- Links a ball screw to its thrust bearings and belt pulley.
- Datum: the screw's rear shoulder, with distances measured rearward.
- Screw spigot: 4.98 mm across, 10 mm long, with a 2.1 mm cross hole at 5 mm. All thrust and torque pass through this joint.
- Two 696 bearings, 6 mm bore, from 13.5 to 23.5 mm. Their inner rings are 8.9 mm across, and must be clamped by an M6 × 0.75 nut, 5.2 mm high.
- Pulley: 5 mm bore, from 28.7 to 39.7 mm. Two M3 set screws at 31.7 mm, a quarter turn apart.
- Up to the bearings it runs in a 12.6 mm hole.
- Loads: 115 N thrust either way, 108 N mm of torque, and an allowance of 40 N of belt pull at 36.7 mm. Speed 3,000 rpm.
- Make 5,000 a year, for dry indoor use.

The shaft steps down from front to rear, so nut, bearings and pulley all slide on from one end. It is turned from free-cutting steel, with bearing and pulley seats in one chucking, and nickel-plated.

The front is 10 mm across with a 5 mm bore, 10.5 mm deep, so the spigot seats on its shoulder. A 2 mm pin is tight in the 1.99 mm cross hole; retaining compound takes up its play in the screw. The pin alone would see 115 / 2 / 3.14 = 18 MPa from thrust and 7 MPa from torque.

An 8 mm step bears on the inner ring and stays below its 8.9 mm. The 6 mm seat runs on into the nut's thread, then drops to 4.98 mm for the pulley, with a flat under one set screw. Belt pull bends the thread's 5.1 mm root at the bearing: 40 × 13.2 / 12.9 = 41 MPa, which this steel carries easily.

The model, in OpenSCAD:

```openscad
// Connecting shaft.

$fn = 96;
eps = 0.01;

STROKE = 300;
SPARE = 2;
BREAK = 0.3;
B696_BORE = 6;
B696_WIDE = 5;
COVER_Y = 4.7;
COVER_L = 22.8;
BUMPER_L = 6;
BUMPER_SUNK = 3.5;
BUMPER_OUT = BUMPER_L - BUMPER_SUNK;
PISTON_Y = COVER_Y + COVER_L + BUMPER_OUT + SPARE + STROKE;
PISTON_L = 33;
SCREW_END_D = 5;
SCREW_SPIGOT_L = 10;
SCREW_Y = 19.5;   // the ball screw's front shoulder
SCREW_L = 349.5;  // its length from there to the rear one
HOLDER_Y = PISTON_Y + PISTON_L + SPARE + BUMPER_OUT;
THRUST_Z = 13;
THRUST_Y = HOLDER_Y + THRUST_Z;
STOPPER_Z = THRUST_Z + 2 * B696_WIDE;
LINK_Y = SCREW_Y + SCREW_L;  // connecting shaft
LINK_HEAD_D = 10;
LINK_HEAD_L = 12.5;
LINK_SHOULDER_D = 8;
LINK_BORE_L = SCREW_SPIGOT_L + 0.5;
LINK_THREAD_END = 28.5;
LINK_SEAT_Z = THRUST_Y - LINK_Y;
LOCK_NUT_Y = HOLDER_Y + STOPPER_Z;
LOCK_NUT_H = 5.2;
PIN_D = 2;
PIN_GRIP = 0.01;
LINK_PIN_Z = SCREW_SPIGOT_L / 2;
SHAFT_D = 5;
SHAFT_FLAT = 0.5;
SHAFT_FLAT_L = 5;
SHAFT_END_Y = 408.6;
SLIDE_D = SHAFT_D - 0.02;
PULLEY_SCREW_Z = 3;
PULLEY_Y = LOCK_NUT_Y + LOCK_NUT_H;
LINK_L = SHAFT_END_Y - LINK_Y;
LINK_FLAT_Z = PULLEY_Y + PULLEY_SCREW_Z - LINK_Y;

// Half section of the turned shaft: radius, z.
module profile() {
    polygon([
        // bore for the screw's end
        [0, LINK_BORE_L],
        [SCREW_END_D / 2, LINK_BORE_L],
        [SCREW_END_D / 2, BREAK],
        [SCREW_END_D / 2 + BREAK, 0],
        // head
        [LINK_HEAD_D / 2 - BREAK, 0],
        [LINK_HEAD_D / 2, BREAK],
        [LINK_HEAD_D / 2, LINK_HEAD_L - BREAK],
        [LINK_HEAD_D / 2 - BREAK, LINK_HEAD_L],
        // shoulder
        [LINK_SHOULDER_D / 2, LINK_HEAD_L],
        [LINK_SHOULDER_D / 2, LINK_SEAT_Z],
        // bearing seat, then M6 x 0.75
        [B696_BORE / 2, LINK_SEAT_Z],
        [B696_BORE / 2, LINK_THREAD_END - BREAK],
        [B696_BORE / 2 - BREAK, LINK_THREAD_END],
        // pulley end
        [SLIDE_D / 2, LINK_THREAD_END],
        [SLIDE_D / 2, LINK_L - BREAK],
        [SLIDE_D / 2 - BREAK, LINK_L],
        [0, LINK_L]
    ]);
}

// The flat for a set screw, on top of a 5 mm shaft.
module shaft_flat(z) {
    translate([0, SHAFT_D / 2, z])
        cube([SHAFT_D, 2 * SHAFT_FLAT, SHAFT_FLAT_L], center = true);
}

difference() {
    rotate_extrude() profile();
    shaft_flat(LINK_FLAT_Z);
    // cross hole for the pin
    translate([0, 0, LINK_PIN_Z])
        rotate([0, 90, 0])
            cylinder(d = PIN_D - PIN_GRIP, h = LINK_HEAD_D + 2 * eps, center = true);
}
```
